- Ends the inward stroke of a cart's sprung bumper at its middle. Two other blocks do so near the corners.
- The bumper is a folded channel of 1.2 mm steel, bent at an inside radius of 1.2 mm. Datum: the inner face of its nose and the underside of its top.
- The cart's floor has an upturned steel lip 25 mm behind the nose. The bumper must stop after 5 mm. The lip's flat part lies between 1 and 8 mm below the datum.
- An M3 × 6 screw comes down through the channel's top, 10.8 mm behind the nose.
- The channel's lower flange leaves 11.8 mm of height.
- A hard knock, some 6 J over about 3 mm of give, may put 4 kN on this piece alone: the force climbs from nothing to twice its mean of 2 kN.
- 1,200 a year.

The gap is 25 mm and the stroke 5, so the stop must fill 20 mm. That is a stock width of flat bar, and 20 × 10 mm bar needs only a saw cut and one tapped hole.

The block lies against the nose, so a knock goes straight through it in compression and the M3 screw only holds it in place. Ten millimetres of height fits the channel with 1.8 mm to spare below.

It is 40 mm long. The bar's 1.5 mm edge radii clear the channel's bend. With them, about 6.5 mm of height meets the lip's flat part, so 4 kN spreads over 260 mm², or 15 MPa. 6061 aluminium carries that easily, doesn't rust uncoated, and holds the M3 thread. The hole is 9.2 mm from the face that meets the lip.

CAD program (FreeCAD, mm):

```python
"""Bumper stop. Meets the floor pan's lip at the end of the stroke.

Its face toward the lip lies at y = 0 and the bumper's nose at y = 20; z = 0 is its mid-height, 5 below the underside of the channel's top.
"""

import FreeCAD as App
import Part
from FreeCAD import Vector

LENGTH = 370
SKIN = 1.2
END_Y = LENGTH / 2
BUMPER_OUT = 20
BUMPER_SCREW_Y = 193
STOP_L = 40
BLOCK_W = 20
BLOCK_H = 10
BLOCK_R = 1.5
BLOCK_Y = END_Y + BUMPER_OUT - SKIN - BLOCK_W


def flat_bar(length):
    bar = Part.makeBox(length, BLOCK_W, BLOCK_H, Vector(-length / 2, 0, -BLOCK_H / 2))
    long_edges = [e for e in bar.Edges if e.BoundBox.XLength > length / 2]
    return bar.makeFillet(BLOCK_R, long_edges)


stop = flat_bar(STOP_L)
hole = Part.makeCylinder(3 / 2, 2 * BLOCK_H, Vector(0, BUMPER_SCREW_Y - BLOCK_Y, -BLOCK_H))
stop = stop.cut(hole)

result = stop
Part.show(result)
```
